- Ties the tops of two camera guard plates together on a small quadcopter, and carries the front of a soft action camera mount.
- From the left plate's inner face as datum, the right plate's inner face is 23 mm away, parallel.
- An M2 x 6 screw comes through each plate on the common axis and reaches 4.1 mm past its inner face.
- The soft mount wraps round it in sleeves of 6 mm outside diameter and must grip it without play.
- The action camera pulls with 4 N at 3 g.
- In a crash, a knock of 100 N pushes the top of one plate backward, square to the common axis.
- It is used indoors.
- 1,000 a year.

A plain round rod suits both neighbours: the soft sleeves can grip it all round, and the plates only need square ends. I take drawn 3.5 mm rod in 6061-T6 aluminium, so the outside needs no turning. The lathe faces it to 23 mm, breaks the edges by 0.2 mm so that it slides into the soft mount without cutting it, and drills and taps both ends.

The M2 threads are 6 mm deep, more than the 4.1 mm the screws use, and 0.75 mm of wall is left round them. Inside 6 mm sleeves the rod leaves 1.25 mm of soft material.

The camera's 4 N at mid-length gives 4 × 23 / 4 = 23 N mm, about 6 MPa even if the hollow section ran right through. The camera's leverage can raise that a few times over, which is still little.

The crash asks more. Of the 100 N on one plate, the rod passes at most half to the other. Held square at both ends, it then bends with 50 × 23 / 2 = 575 N mm, about 153 MPa in the hollow section, against a yield strength of some 275 MPa. So 3.5 mm holds, but a 3 mm rod would reach about 270 MPa and have no margin.

The part in build123d (millimetres):

```python
"""Cage spacer."""

from build123d import *

POST_D = 3.5
POST_L = 23
POST_BEVEL = 0.2
POST_THREAD, POST_DRILL = 6, 7.5
M2 = 2
M2_CORE = 1.6
UP = (Align.CENTER, Align.CENTER, Align.MIN)


def post_threads():
    """The tapped holes in both ends of the spacer."""
    with BuildPart() as holes:
        with Locations((0, 0, 0), Location((0, 0, POST_L), (180, 0, 0))):
            Cylinder(M2 / 2, POST_THREAD, align=UP)
            Cylinder(M2_CORE / 2, POST_DRILL, align=UP)
    return holes.part


with BuildPart() as spacer:
    Cylinder(POST_D / 2, POST_L, align=UP)
    chamfer(spacer.edges().filter_by(GeomType.CIRCLE), POST_BEVEL)
    add(post_threads(), mode=Mode.SUBTRACT)

result = spacer.part
```
